Each collector arm has a crank that its cylinder pushes. The crank is two 10 mm plates, 81 mm apart inside, but the cylinder's eye between them is only 25 mm wide and 46 mm across. Your part fills the space on one side of the eye and supports the 20 mm pin there; a second one does the same on the other side.

Each plate has a 34.4 mm hole for it, and the plate's edge runs 30 mm from the pin's axis. The eye must stay free to turn. The cylinder pushes with up to 31 kN, shared by the two sides. The pin is drawn out for service, and the joint is greased. 600 a year.

Without support near the eye, the pin would span the full 81 mm. 31 kN would then bend it with about 530 Nm, or nearly 700 MPa in a 20 mm pin. So the boss reaches in 27 mm from the plate and leaves 27 mm between the pair, 1 mm free on each side of the eye.

It is turned from S355, which welds to the arm. A 34 mm spigot, 10 mm long, drops into the plate's hole and places the boss for welding. The body is 46 mm across, like the eye, and leaves a 7 mm ledge to the plate's edge for the fillet.

The 20 mm bore runs through body and spigot, with a 1 mm lead-in at each mouth for the pin. Welding pulls the boss slightly, so the bore is finished afterwards, in line with the opposite one.

The model, in build123d:

```python
"""Collector boss."""

from collections import namedtuple
from functools import cache
from build123d import *

LEAD_IN = 1
Thread = namedtuple("Thread", "d pitch")
G38 = Thread(16.66, 1.337)
Ram = namedtuple("Ram", "bore tube rod stroke shut pin bush bush_length eye neck gland_thread rod_thread port")
SMALL = Ram(40, 50, 25, 110, 420, 20, 25, 25, 23, 30, 45, 12, G38)
COLLECTOR_T = 10
COLLECTOR_GAP = 81
EYE_GAP = 27
COLLECTOR_BOSS = 46
BOSS_SPIGOT = 34


def turned(*profile):
    """A piece of revolution from (diameter, z) corners."""
    with BuildPart() as part:
        with BuildSketch(Plane.XZ):
            Polygon(*[(d / 2, z) for d, z in profile], align=None)
        revolve(axis=Axis.Z)
    return part.part


def bore(d, z0, z1):
    """A through bore from z1 down to z0, with a lead-in at each mouth."""
    return [(d + 2 * LEAD_IN, z1), (d, z1 - LEAD_IN), (d, z0 + LEAD_IN), (d + 2 * LEAD_IN, z0)]


def boss(d, hole, length, spigot=0, spigot_l=0):
    """Stands on z = 0; the spigot goes down into its plate."""
    foot = [(spigot - 1, -spigot_l), (spigot, 0.5 - spigot_l), (spigot, 0), (d, 0)] if spigot else [(d - 1, 0), (d, 0.5)]
    return turned(*foot, (d, length - 0.5), (d - 1, length), *bore(hole, -spigot_l, length))


@cache
def make_collector_boss(): return boss(COLLECTOR_BOSS, SMALL.pin, (COLLECTOR_GAP - EYE_GAP) / 2, BOSS_SPIGOT, COLLECTOR_T)


result = make_collector_boss()
```
